At the foot of each leg of a spraying drone, a leg tube meets a horizontal skid tube at right angles. This part joins them from above. A separate cap grips the skid from below.

Datum: where the two tubes' axes cross; heights run up the leg.

- Skid: 20 mm across, running straight through.
- Leg: 25 mm across. It ends 14 mm above the datum and has a 4.5 mm cross hole at 38 mm, parallel to the skid.
- Cap: four M3 threads, 14 mm to each side of the skid's axis and 14.5 mm to each side of the leg's, measured along the skid.
- The leg leans 21.5° in use, about the skid's axis.
- Hard landing: 800 N straight up from the skid.
- Mud, water, crop chemicals.
- 600 a year; the skid must be replaceable.

The lean is about the skid's own axis, so the part itself needs no angle: a round tube can be gripped at any turn. That makes it a square piece, milled from 6061 bar in two set-ups.

The base is a block of 37 × 38 mm with half of a 20 mm bore beneath. It stops 0.75 mm above the skid's axis, so that the four M3 screws can pull the cap up and squeeze the tube before the faces meet. The skid needs no holes, and comes off with the cap.

Above it stands a sleeve 31 mm across, bored 25.1 mm, which holds 41 mm of the leg. An M4 cross bolt secures it. In a landing the leg pushes sideways with 800 × sin 21.5° = 293 N, which that depth carries easily. Four millimetres of metal remain between the leg's seat and the skid. The sleeve leaves room beside it for the screw heads.

The model, in build123d:

```python
"""Skid tee."""

import math
from functools import cache
from build123d import *

CLEAR = {3: 3.4, 4: 4.5, 5: 5.5, 6: 6.6}  # clearance holes
SKID_D = 20
LEG_D = 25
LEG_SEAT = LEG_D + 0.1
SOCKET_D = 31
TEE, TEE_H, TEE_L, TEE_BOLT, TEE_GAP = (37, 38), 13, 55, 38, 1.5
TEE_SCREWS = [(x, y) for x in (-14, 14) for y in (-14.5, 14.5)]
CUT = Mode.SUBTRACT


def rod(d, a, b, mode=Mode.ADD):
    """A cylinder from a to b in the piece that is being built."""
    a, b = Vector(a), Vector(b)
    add(Solid.make_cylinder(d / 2, (b - a).length, Plane(a, z_dir=b - a)), mode=mode)


def hole(d, a, b):
    rod(d, a, b, CUT)


def turned(points, axis=Axis.Z, mode=Mode.ADD):
    """Revolves an outline of (radius, height) about Z, or of (radius, x) about X."""
    corners = [(r, 0, h) if axis == Axis.Z else (h, 0, r) for r, h in points]
    revolve(Face(Wire.make_polygon(corners)), axis, mode=mode)


def leg_seat(mouth, floor, bolt):
    way = math.copysign(1, floor - mouth)
    turned([(0, mouth), (LEG_SEAT / 2 + 0.5, mouth), (LEG_SEAT / 2, mouth + way * 0.5), (LEG_SEAT / 2, floor), (0, floor)], mode=CUT)
    hole(CLEAR[4], (0, -SOCKET_D, bolt), (0, SOCKET_D, bolt))


@cache
def make_skid_tee():
    with BuildPart() as tee:
        with BuildSketch(Plane.XY.offset(TEE_GAP / 2)):
            RectangleRounded(*TEE, 4)
        extrude(amount=TEE_H - TEE_GAP / 2)
        rod(SOCKET_D, (0, 0, TEE_H), (0, 0, TEE_L))
        hole(SKID_D, (0, -TEE[1], 0), (0, TEE[1], 0))
        leg_seat(TEE_L, TEE_H + 1, TEE_BOLT)
        for x, y in TEE_SCREWS:
            hole(CLEAR[3], (x, y, 0), (x, y, TEE_H))
    return tee.part


result = make_skid_tee()
```
